This cover closes the back of an oil-filled worm gearbox and carries the rear bearing of its output shaft. Distances run along the output axis from the gear wheel's mid-plane.
- Housing: 54 mm bore, joint face at 26 mm, four M4 threads on a 65 mm circle, 6 mm of thread used.
- Ball bearing 25 x 47 x 8, from 14 to 22 mm. A shim ring of about 0.3 mm, picked at assembly, goes behind its outer ring, and the cover presses on it.
- Shaft seal 25 x 47 x 7, from 24.5 to 31.5 mm.
- Loads: up to 0.8 kN radial and 420 N axial.
- No oil may pass the joint. Dust and coolant mist outside.
- 2,000 needed a year.

Bearing and seal have the same 47 mm outside diameter, so one stepped bore holds both. A 42.5 mm web between them, 2.2 mm thick, is the shoulder for the shim.

The cover is die-cast in A380 with 0.4 mm of stock, then turned. Its 53.97 mm spigot fills the housing bore from 14 to 26 mm, so the radial load passes straight into the housing and not through the screws.

An O-ring groove 1.2 mm deep in the spigot squeezes a 1.5 mm cord by 20%. It leaves 2.3 mm of metal over the bearing seat.

The flange is only 3 mm thick, with four ears for the screws. A 55 mm ring rises from it to 31.5 mm to cover the seal's full width. The screw heads sit 1 mm deep, which leaves 2 mm under them.

The model, in CadQuery:

```python
"""Bearing cover."""

from math import cos, radians, sin
import cadquery as cq

LEAD_IN = 0.5
CORE_DRAFT = 2
CAST_STOCK = 0.4
CLEAR = {2.5: 2.9, 4: 4.5, 5: 5.5, 6: 6.6, 8: 9}
JOINT_X, PAD_X, SIDE_X = 26, 29, 31.5
SIDE_SPIGOT = 55
SIDE_PCD = 65
EAR_R = 5
COVER_R, COVER_SEAT, COVER_X = 30, 54, 14
COVER_SINK_D = 8
COVER_SINK = 1
OUT_BEARING = (25, 47, 8)
OUT_SEAL = (25, 47, 7)
OUT_BEARING_X = 14
SHOULDER_X = OUT_BEARING_X + OUT_BEARING[2]
SEAL_X = SIDE_X - OUT_SEAL[2]
WEB_D = 42.5
SHIM_T = 0.3  # each shim is picked 0.02 over its measured gap, so that its cover's screws preload the bearings
GLAND_W = 2
GLAND_DEPTH = 1.2
COVER_GLAND_X = 20
SLIP_FIT = 0.03


def polar(r, angle):
    return r * cos(radians(angle)), r * sin(radians(angle))


def stepped(start, steps, inside=False, edge=LEAD_IN):
    """(r, z) along a shaft or bore of steps (diameter, end), with a lead-in on each edge."""
    way, points = -1 if inside else 1, []
    for k, (d, end) in enumerate(steps):
        r = d / 2
        before = min(edge, way * (r - steps[k - 1][0] / 2)) if k else edge
        after = min(edge, way * (r - steps[k + 1][0] / 2)) if k + 1 < len(steps) else edge
        points += [(r - way * before, start), (r, start + before)] if before > 0 else [(r, start)]
        points += [(r, end - after), (r - way * after, end)] if after > 0 else [(r, end)]
        start = end
    return [p for k, p in enumerate(points) if not k or abs(p[0] - points[k - 1][0]) + abs(p[1] - points[k - 1][1]) > 1e-6]


SIDE_HOLES = [polar(SIDE_PCD / 2, a) for a in range(0, 360, 90)]
FACED_R = SIDE_PCD / 2 + EAR_R + 1
COVER_OUT = [*stepped(COVER_X, [(COVER_SEAT - SLIP_FIT, JOINT_X)])[:-2], ((COVER_SEAT - SLIP_FIT) / 2, JOINT_X)]
COVER_BORE = stepped(COVER_X, [(OUT_BEARING[1], SHOULDER_X + SHIM_T), (WEB_D, SEAL_X), (OUT_SEAL[1], SIDE_X)], inside=True)


def cover_casting():
    flange = (
        cq.Sketch()
        .circle(COVER_R)
        .push(SIDE_HOLES)
        .circle(EAR_R + 0.2)
        .clean()
        .reset()
        .vertices()
        .filter(lambda v: abs(v.Center().Length - COVER_R) < 1e-3 and abs(v.Y) > 1e-3)
        .fillet(2)
    )
    spigot = (
        cq.Workplane("XY", origin=(0, 0, COVER_X - CAST_STOCK))
        .circle(SIDE_SPIGOT / 2 + CAST_STOCK)
        .extrude(SIDE_X - COVER_X + 2 * CAST_STOCK)
    )
    return (
        cq.Workplane("XY", origin=(0, 0, JOINT_X - CAST_STOCK))
        .placeSketch(flange)
        .extrude(PAD_X - JOINT_X + 2 * CAST_STOCK, taper=CORE_DRAFT)
        .union(spigot)
    )


def gland(d, z):
    """The groove of an O-ring in a spigot of diameter d."""
    return (
        cq.Workplane("XY", origin=(0, 0, z))
        .circle(d / 2 + 1)
        .circle(d / 2 - GLAND_DEPTH)
        .extrude(GLAND_W)
    )


turned = [
    *COVER_OUT,
    (FACED_R, JOINT_X),
    (FACED_R, PAD_X),
    (SIDE_SPIGOT / 2, PAD_X),
    (SIDE_SPIGOT / 2, SIDE_X - LEAD_IN),
    (SIDE_SPIGOT / 2 - LEAD_IN, SIDE_X),
]
machined = (
    cq.Workplane("XZ")
    .polyline([*turned, *COVER_BORE[::-1]])
    .close()
    .revolve(360, (0, 0, 0), (0, 1, 0))
)

cover = cover_casting().intersect(machined).cut(gland(COVER_SEAT, COVER_GLAND_X))
cover = (
    cover.copyWorkplane(cq.Workplane("XY", origin=(0, 0, PAD_X)))
    .pushPoints(SIDE_HOLES)
    .cboreHole(CLEAR[4], COVER_SINK_D, COVER_SINK, depth=PAD_X - JOINT_X)
)

result = cover
```
